A small robot walks on six flat plastic legs that would slide and click on a desk. Each leg needs a foot.

- The leg's end is a strip nominally 3 mm thick. From the line where the foot begins, the strip is 4.8 mm wide, swells to 5.5 mm at 5.8 mm along, then tapers to a round end of 4.4 mm diameter centred 11 mm along.
- The foot presses on the floor with up to 2.2 N and may scrub with 1.8 N. It must not come off in walking.
- The owner fits and replaces it by hand, with no glue or tools.
- The foot's lowest point should lie no more than 1 mm beyond the strip's end.
- Indoor floors and desks.
- 6,000 a year, with no hand trimming.

Grip, and a fit without glue, both point to rubber: a natural rubber cap, moulded round a core and stretched over the strip.

The cavity follows the strip's outline, so the swelling at 5.8 mm locks behind the narrower mouth. To pass it, the mouth's inner edge stretches from 14.8 to 17 mm, about 15 %, which a thumb can manage. The same stretch lets the cap be stripped off its core. The slot is 2.6 mm thick, 0.4 mm less than the strip, so the cap also grips the flat faces.

The wall is 0.8 mm round the outline, which puts the sole 0.8 mm beyond the strip. It is 1 mm on the flats. The cap ends in a 3 mm radius, so it rolls on the floor as the leg changes its angle. Its long edges are rounded by 1.2 mm, so it also rolls sideways.

CAD program (OpenSCAD, mm):

```openscad
// Foot cap.

$fn = 96;
eps = 0.01;

SHEET = 3;  // nominal thickness of the leg's strip
// under the cap
TOE_NECK = 4.8;
TOE_BARB = 5.6;
TOE_BARB_AT = 5.8;
TOE_RAMP = 1.6;
TOE_END_D = 4.4;
TOE_END_AT = 11;
CAP_WALL = 0.8;
CAP_EDGE = 1.2;
CAP_SLOT = SHEET - 0.4;  // grips the thinnest sheet

function polar(r, a) = r * [cos(a), sin(a)];

function arc(centre, r, from, to) =
    let (n = ceil($fn * abs(to - from) / 360))
    [for (i = [0:n]) centre + polar(r, from + (to - from) * i / n)];

// The barbed end of the shin, or the cap round it, from the cap's mouth along X.
// inset draws the same outline in by that much, except at the mouth.
function toe_outline(wall = 0, inset = 0) =
    let (
        neck = [TOE_BARB_AT - TOE_RAMP, TOE_NECK / 2 + wall],
        barb = [TOE_BARB_AT, TOE_BARB / 2 + wall],
        end = TOE_END_D / 2 + wall,
        reach = barb - [TOE_END_AT, 0],
        // directions square to the ramp and to the flank behind the barb
        ramp = 90 + atan2(barb.y - neck.y, TOE_RAMP),
        touch = atan2(reach.y, reach.x) - acos(end / norm(reach)),
        r = 2 * TOE_RAMP,
        hollow = neck + polar(r / cos((ramp - 90) / 2), (ramp + 90) / 2),
        crest = barb - polar(r / cos((ramp - touch) / 2), (ramp + touch) / 2),
        flank = concat(
            [[0, neck.y - inset]],
            arc(hollow, -(r + inset), 90, ramp),
            arc(crest, r - inset, ramp, touch)
        )
    )
    concat(
        flank,
        arc([TOE_END_AT, 0], end - inset, touch, -touch),
        [for (i = [len(flank) - 1:-1:0]) [flank[i].x, -flank[i].y]]
    );

// The outside, with its long edges rounded and its mouth left square.
module cap_body() {
    height = SHEET / 2 + CAP_WALL;
    steps = $fn / 4;
    quarter = [for (i = [0:steps]) 90 * i / steps];
    // [inset, z] of each layer, from the bottom up
    layers = concat(
        [for (i = [steps:-1:0])
            [CAP_EDGE * (1 - cos(quarter[i])), -(height - CAP_EDGE + CAP_EDGE * sin(quarter[i]))]],
        [for (a = quarter)
            [CAP_EDGE * (1 - cos(a)), height - CAP_EDGE + CAP_EDGE * sin(a)]]
    );
    n = len(toe_outline(CAP_WALL));
    top = len(layers) - 1;

    polyhedron(
        points = [for (l = layers) for (p = toe_outline(CAP_WALL, l[0])) [p.x, p.y, l[1]]],
        faces = concat(
            [[for (i = [n - 1:-1:0]) i]],
            [for (k = [0:top - 1]) for (i = [0:n - 1])
                let (
                    j = (i + 1) % n,
                    a = k * n + i,
                    b = k * n + j,
                    c = b + n,
                    d = a + n
                )
                each [[a, b, c], [a, c, d]]],
            [[for (i = [0:n - 1]) top * n + i]]
        ),
        convexity = 4
    );
}

difference() {
    cap_body();
    linear_extrude(height = CAP_SLOT, center = true, convexity = 4)
        polygon(concat(
            [[-eps, -TOE_NECK / 2], [-eps, TOE_NECK / 2]],
            toe_outline()
        ));
}
```
